Pupils should see the motor turn inside this cover for a toy's motor block. Measure from the middle of the block's underside, x toward the output. The base fills the lowest 3.2 mm.

- **Base:** a 29.4 x 13.4 mm lip with hooks 3 mm wide and 0.5 mm deep at x = ±8 on both long sides, flat undersides 4.3 mm up. At the output end its 9.2 mm tongue holds the lower half of a bearing for a 7 mm nose, axis 10.06 mm up. Behind the gearbox a saddle for the motor, x = -2.75 to -1.55, reaches y = ±6.6 and 7.5 mm up.
- **Motor:** gearbox 12 x 10 mm on that axis, front at x = 7.6. A drum on its shaft, 11.2 mm across, starts at 9.0 and must take a 15 N push for it.
- **Port board:** 0.8 mm thick, x = -14.3 to 3.3, with 1.6 mm holes at (-5.5, ±4.4). Plugs, 4 x 2 mm with a 1 mm key on one narrow side, enter 16.3 mm up, mid-way along both long sides, key toward +x, and at the closed end, key toward +y.
- **Bricks:** grid 8 mm, studs 4.9 x 1.8 mm, on top at 19.2 mm and into the sides 9 mm up.

40,000 a year.

Clear polycarbonate shows the motor and survives snapping over the hooks. The case is injection moulded, with 1.1 mm walls and three slides for the holes and windows of three sides. The core itself shuts off the output slot.

Eight studs on top are bored 2.7 mm, which keeps their walls at 1.1 mm too, thick enough to fill. Seven side holes are for studs. A standard 0.8 mm counterbore would leave only 0.3 mm of wall, so they have a 0.4 mm bevel. With the base as given, the middle hole on each long side doesn't take its stud fully: the tip, at y = 6.1, meets a corner of the saddle, 7.5 mm up, and the brick stands off by about 0.5 mm. Before the block is made, the base's designer must therefore lower the saddle to 7.0 mm, which clears the stud by 0.1 mm and still leaves 1.9 mm of saddle behind the gearbox, whose underside is 5.06 mm up. The case needs no change for this.

Each port window has a keyway 1.4 mm high. A reversed plug would need to push its plain 2 mm side into it, so it stops outside.

Inside, two pegs under the roof locate the port board. A rib arches over the gearbox and keeps it from lifting or shifting sideways. A second rib hangs in front of the gearbox to x = 8.9, 0.1 mm behind the drum, and takes the push if the shaft has that much end play. The end wall forms the upper half of the nose's bearing, open downward so the case drops over the fitted motor.

The part in CadQuery (millimetres):

```python
"""Motor case."""

import cadquery as cq
from math import radians, sqrt, tan

PITCH, BRICK_H, PLATE_H = 8, 9.6, 3.2
STUD_D = 4.9
STUD_H = 1.8
HOLE_D, HOLE_Z = 4.9, 5.8
CBORE_D = 6.2
PLAY = 0.1  # each face stands this far inside its cell of the grid
LIGHT_GRIP = 0.02  # each peg's radius is this much over its hole's in the port board, for a light press fit
DRAFT = 0.6
LEAD_IN = 0.3
MODULE = 1
GEAR_TEETH = 24
PINION_TEETH = 8
CENTRES = MODULE * (GEAR_TEETH + PINION_TEETH) / 2
BLOCK_H = 2 * BRICK_H
WALL = 1.1
CEILING = BLOCK_H - WALL
BOARD_T = 0.8
PORT_PITCH = 2
PLUG_KEY = 1
WINDOW_W, WINDOW_H = 4.4, 3
KEYWAY_W = PLUG_KEY + 4 * PLAY  # too narrow for the plug's plain side
CASE_L, CASE_W = 4 * PITCH - 2 * PLAY, 2 * PITCH - 2 * PLAY
CASE_HOLE_Z = PLATE_H + HOLE_Z
CASE_BEVEL_DEEP = 0.4  # a flat counterbore would leave too thin a wall
OUTPUT_Z = sqrt(CENTRES ** 2 - PITCH ** 2) - (BRICK_H - HOLE_Z)  # the pinion meshes one stud off the crank
MOTOR_W = 12
MOTOR_H = 10
GEARBOX_PLATE = 1
MOTOR_FRONT = 7.6
MIDDLE_PLATE = 3
COUPLING_X = 8.5
COUPLING_HUB_D = 7
DRUM_FROM = 0.5
NOSE_BORE, NOSE_SLOT_W = COUPLING_HUB_D + 0.3, 9.2
RIB_T = 1.1
STOP_X = COUPLING_X + DRUM_FROM - PLAY  # stops behind the drum take the push on an axle off the gearbox
CASE_STUD_BORE = 2.7  # a thinner wall won't fill in polycarbonate
HOOK_W = 3
HOOK_Z = 4.3
HOOKS = [(x, y) for x in (-PITCH, PITCH) for y in (-1, 1)]
PEGS, PEG_D = [(-5.5, -4.4), (-5.5, 4.4)], 1.6  # the motor under the headers keeps the board on them
PORT_Z = CEILING - BOARD_T - PORT_PITCH / 2


def grid(nx, ny):
    return [((i - (nx - 1) / 2) * PITCH, (j - (ny - 1) / 2) * PITCH) for i in range(nx) for j in range(ny)]


def trapezoid(width, height, angle, top):
    """Corners of a trapezoid that hangs from `top`, `width` wide at its foot."""
    inset = height / tan(radians(angle))
    return [(-width / 2, top - height), (width / 2, top - height), (width / 2 - inset, top), (inset - width / 2, top)]


def stud(bore=0):
    knob = cq.Workplane("XY").circle(STUD_D / 2).extrude(STUD_H).faces(">Z").chamfer(0.2)
    if bore:
        knob = knob.cut(cq.Workplane("XY").circle(bore / 2).extrude(STUD_H))
    return knob


def plug_window():
    """The opening for a plug, with its keyway toward +x."""
    key_x = WINDOW_W / 2 + PLUG_KEY
    return (
        cq.Sketch()
        .rect(WINDOW_W, WINDOW_H)
        .push([(key_x / 2, 0)])
        .rect(key_x, KEYWAY_W)
        .reset()
        .clean()
    )


def case_room():
    return (
        cq.Workplane("XY", origin=(0, 0, PLATE_H))
        .rect(CASE_L - 2 * WALL, CASE_W - 2 * WALL)
        .extrude(CEILING - PLATE_H, taper=DRAFT)
    )


def stud_hole(face):
    """A bevelled hole along z, through a wall whose outside is at `face`. The motor lies close behind it, so it takes a stud and no pin."""
    return (
        cq.Workplane("XZ")
        .polyline([(0, 0), (HOLE_D / 2, 0), (HOLE_D / 2, face - CASE_BEVEL_DEEP), (CBORE_D / 2, face), (CBORE_D / 2, 3 * face), (0, 3 * face)])
        .close()
        .revolve(360, (0, 0), (0, 1))
    )


def case_side_openings():
    """Three stud holes, the port's window and two windows for the hooks, through both long walls."""
    cut = (
        cq.Workplane("XZ", origin=(0, 0, PORT_Z))
        .placeSketch(plug_window())
        .extrude(2 * CASE_W, both=True)
    )
    hooks = (
        cq.Workplane("XZ")
        .pushPoints([(x, HOOK_Z - PLAY + 1.2 / 2) for x, y in HOOKS if y > 0])
        .rect(HOOK_W + 0.4, 1.2)
        .extrude(2 * CASE_W, both=True)
    )
    cut = cut.union(hooks)
    for x, _ in grid(3, 1):
        for turn in (-90, 90):
            hole = stud_hole(CASE_W / 2).rotate((0, 0, 0), (1, 0, 0), turn)
            cut = cut.union(hole.translate((x, 0, CASE_HOLE_Z)))
    return cut


def case_end_openings():
    hole = stud_hole(CASE_L / 2).rotate((0, 0, 0), (0, 1, 0), -90).translate((0, 0, CASE_HOLE_Z))
    return (
        cq.Workplane("YZ", origin=(0, 0, PORT_Z))
        .placeSketch(plug_window())
        .extrude(-1.5 * CASE_L)
        .union(hole)
    )


def nose_slot():
    """The upper half of the coupling's bearing, open downward."""
    plane = cq.Workplane("YZ", origin=(CASE_L / 2 - 2 * WALL, 0, 0))
    bearing = plane.center(0, OUTPUT_Z).circle(NOSE_BORE / 2).extrude(2 * WALL)
    slot = (
        plane.polyline(trapezoid(NOSE_SLOT_W + 0.3, OUTPUT_Z - PLATE_H, 89, OUTPUT_Z))
        .close()
        .extrude(2 * WALL)
    )
    return bearing.union(slot)


def peg():
    """A peg that hangs from z = 0, with a tapered tip."""
    radius, straight = PEG_D / 2 + LIGHT_GRIP, BOARD_T + 0.3
    return (
        cq.Workplane("XZ")
        .polyline([(0, 0), (radius, 0), (radius, -straight), (PEG_D / 2 - LEAD_IN, -straight - 0.5), (0, -straight - 0.5)])
        .close()
        .revolve(360, (0, 0), (0, 1))
    )


motor_top = OUTPUT_Z + MOTOR_H / 2 + PLAY
case = (
    cq.Workplane("XY", origin=(0, 0, PLATE_H))
    .rect(CASE_L, CASE_W)
    .extrude(BLOCK_H - PLATE_H, taper=DRAFT)
    .cut(case_room())
    .cut(case_side_openings())
    .cut(case_end_openings())
    .cut(nose_slot())
)
for x, y in grid(4, 2):
    case = case.union(stud(CASE_STUD_BORE).translate((x, y, BLOCK_H)))

# a rib arches over the gearbox's middle plate
rib = (
    cq.Workplane("XY", origin=(MOTOR_FRONT - MIDDLE_PLATE - GEARBOX_PLATE / 2, 0, CEILING))
    .rect(RIB_T + 0.2, CASE_W - WALL)
    .extrude(CASE_HOLE_Z - CEILING, taper=DRAFT)
)
motor_room = (
    cq.Workplane("YZ", origin=(PITCH / 4, 0, 0))
    .polyline(trapezoid(MOTOR_W + 0.2, MOTOR_H, 90 - DRAFT, motor_top))
    .close()
    .extrude(PITCH / 2)
)
case = case.union(rib).cut(motor_room)

# a stop before the gearbox
stop_t = STOP_X - MOTOR_FRONT - PLAY / 2
stop = (
    cq.Workplane("XY", origin=(STOP_X - stop_t / 2, 0, CEILING))
    .rect(stop_t, CASE_W - WALL)
    .extrude(motor_top - 1 - CEILING, taper=DRAFT)
)
case = case.union(stop)
for x, y in PEGS:
    case = case.union(peg().translate((x, y, CEILING)))

result = case
```
